- Keeps swarf and hands off a guide rail on a robot track, while a carriage runs past underneath at 1 m/s.
- Datum: top outer edge of the beam that carries the rail; distances inward and up, in mm.
- Bay length along the beam: 1,765, with the next cover in line at each end.
- Beam: tapped M6 holes in its outer face, 35 below the edge, at 280 and 840 either side of the bay's middle.
- Ties at both ends, loose 6 mm straps that join this cover to the next from below: top face 143 up, tapped M5 at 30 and 56 inward, 16 from the bay's end.
- Carriage: edge 10 inward, deck 107 up, grease pipes on it up to 117.
- A round striker of 72 diameter also passes, centred 107 inward and 95 up.
- Above the cover pass the carriage's grease pump, from 160 up and out to 70 inward, and a robot's pedestal, from 237 up and out to 20 inward.
- It must come off by hand for service. 320 a year.

The carriage has to reach in from the middle, so the cover can only be fixed outside, and tied to its neighbours at its ends. One sheet does it, folded twice: a 195 mm outer wall, an 80 mm top and a 20 mm lip turned down along the free edge. The lip stiffens that edge between the end ties.

The lip's room is tight. Its lower edge ends 125 mm up, 8 mm above the grease pipes, and its corner clears the round striker by nearly 6 mm. The pump passes 15 mm above the top.

I use 2 mm S235, laser-cut, folded and painted. The cover weighs about 8 kg, so one person can lift it off. Its length is 1,764 mm, which leaves 1 mm at the joints.

Four 6.6 mm holes in the wall match the beam. Two 5.5 mm holes at each end of the top take the screws that clamp it to the ties, so neighbouring covers lie level.

CAD program (build123d, mm):

```python
"""Long cover.

The origin lies on the beam's outer face at the bay's middle, level with the cover's top: 145 above the beam's edge. +X points outward.
COVER_TOP and COVER_SCREW_Z are heights above the floor; BED_HALF and TOP_SCREW_XS are distances from the middle of the track.
"""

import math
from build123d import *

A, B = ENDS = (-1, 1)  # the cover's two ends, along Y
CLEAR = {4: 4.5, 5: 5.5, 6: 6.6, 8: 9, 10: 11, 12: 13.5, 16: 18, 20: 22}  # clearance holes by thread; those used here, M5 and M6, are ISO 273 medium
BED_HALF = 500
SHEET_T = 2
COVER_TOP, COVER_W, COVER_SIDE, COVER_LIP, COVER_GAP = 440, 80, 195, 20, 1
LONG_COVER, SHORT_COVER = 1765, 1235
COVER_SCREWS = {LONG_COVER: (-840, -280, 280, 840), SHORT_COVER: (-570, 0, 570)}
COVER_SCREW_Z, TOP_SCREW_XS, TOP_SCREW_Y = 260, (444, 470), 16
COVER = [(1, -COVER_SIDE), (1, -1), (3 - COVER_W, -1), (3 - COVER_W, -COVER_LIP)]  # mid-line, from the beam's face and the cover's top


def bore(places, d, depth, way=(0, 0, 1)):
    """Holes of that depth, whose mouths lie at the places and open along the way."""
    return [Solid.make_cylinder(d / 2, depth, Plane(p, z_dir=-Vector(way))) for p in places]


def folded(line, t):
    """Section in XZ of a sheet t thick along a mid-line with sharp corners; the inner radius is t."""
    points = [Vector(p) for p in line]
    normals = [Vector(a.Y - b.Y, b.X - a.X).normalized() for a, b in zip(points, points[1:])]
    shifts = [normals[0], *((a + b) / (1 + a.dot(b)) for a, b in zip(normals, normals[1:])), normals[-1]]
    with BuildSketch(Plane.XZ) as section:
        Polygon(*[p - s * t / 2 for p, s in zip(points, shifts)], *[p + s * t / 2 for p, s in zip(points, shifts)][::-1], align=None)
        for p, shift, before, after in zip(points[1:], shifts[1:], normals, normals[1:]):
            inward = shift * math.copysign(t / 2, before.cross(after).Z)
            fillet(section.vertices().sort_by_distance(p + inward)[0], t)
            fillet(section.vertices().sort_by_distance(p - inward)[0], 2 * t)
    return section.sketch


length = LONG_COVER

with BuildPart() as sheet:
    extrude(folded(COVER, SHEET_T), amount=(length - COVER_GAP) / 2, both=True)
    add(bore([(SHEET_T, y, COVER_SCREW_Z - COVER_TOP) for y in COVER_SCREWS[length]], CLEAR[6], SHEET_T, (1, 0, 0)), mode=Mode.SUBTRACT)
    add(bore([(x - BED_HALF, end * (length / 2 - TOP_SCREW_Y), 0) for x in TOP_SCREW_XS for end in ENDS], CLEAR[5], SHEET_T), mode=Mode.SUBTRACT)

result = sheet.part
```
